On a mobile scanner each front caster is sprung: a 20 mm stem on its plate slides up and down in a plain bush. This part holds that bush. 60 are needed a year.

Datum: the stem's axis; heights from the lower plate's top face.
- The bush is 23 mm outside and 25 long. Its top is level with the underside of the chassis foot, 20 mm up; its lower end hangs into a 23.5 mm hole in the lower plate.
- Two M8 screws at y ±22 come up through the lower plate into threads in the foot, and clamp everything between.
- Set screws of 5 mm at (±17, ±35) stand 14 mm up from the lower plate. Nuts at (±30, ±30) reach in to x ±24.
- The caster carries up to 1,050 N, and its wheel trails the stem by 35 mm.
- Floors are mopped daily.

The trail turns the wheel load into a moment of 1,050 N × 35 mm = 37 N m on the stem. Over a bush 20 mm in bore and 25 mm long, the edge pressure is 6 × 36,750/(20 × 25²) = 18 MPa, which a PTFE-lined bush bears easily. The riser only has to hold the bush square and pass the clamping force.

A block of 6061 does that: 32 × 60 mm and 20 mm high, milled in the vise and then turned over and faced. The 23 mm bore leaves 4.5 mm of wall at the sides and has a 0.5 mm lead-in on top, where the bush is pressed in. The two 9 mm holes lie in line with it, with 6 mm of metal between. At 60 mm long, the block ends 2.5 mm short of the set screws, and at 32 mm wide it leaves 8 mm to the nuts for a spanner. The corners have a 6 mm radius.

The part in build123d (millimetres):

```python
"""Caster riser. Holds the plain bush in which the caster's stem slides."""

from build123d import *

FOOT_Z = 190
CASTER_PLATE_Z = 141
BUSH_H = 18
MOUNT_T = 6
RISER_PITCH = 44
GUIDE_D = 23
MOUNT_Z = CASTER_PLATE_Z + 5 + BUSH_H
CLEAR = {3: 3.4, 4: 4.5, 5: 5.5, 6: 6.6, 8: 9, 10: 11}
SIDES = (-1, 1)
HIGH = (Align.CENTER, Align.CENTER, Align.MAX)
FLIP = Rot(180, 0, 0)


def spots(points, z=0, frames=(Pos(),), flip=False):
    return [frame * Pos(x, y, z) * (FLIP if flip else Pos()) for frame in frames for x, y in points]


def bore(d, depth):
    Cylinder(d / 2, depth, align=HIGH, mode=Mode.SUBTRACT)


def lead_in(d, size=0.5):
    Cone(d / 2, d / 2 + size, size, align=HIGH, mode=Mode.SUBTRACT)


RISER_HOLES = [(0, y * RISER_PITCH / 2) for y in SIDES]
RISER_H = FOOT_Z - MOUNT_Z - MOUNT_T

with BuildPart() as riser:
    with BuildSketch():
        RectangleRounded(32, RISER_PITCH + 16, 6)
    extrude(amount=RISER_H)
    with Locations((0, 0, RISER_H)):
        bore(GUIDE_D, RISER_H)
        lead_in(GUIDE_D)
    with Locations(*spots(RISER_HOLES, RISER_H)):
        bore(CLEAR[8], RISER_H)

result = riser.part
```
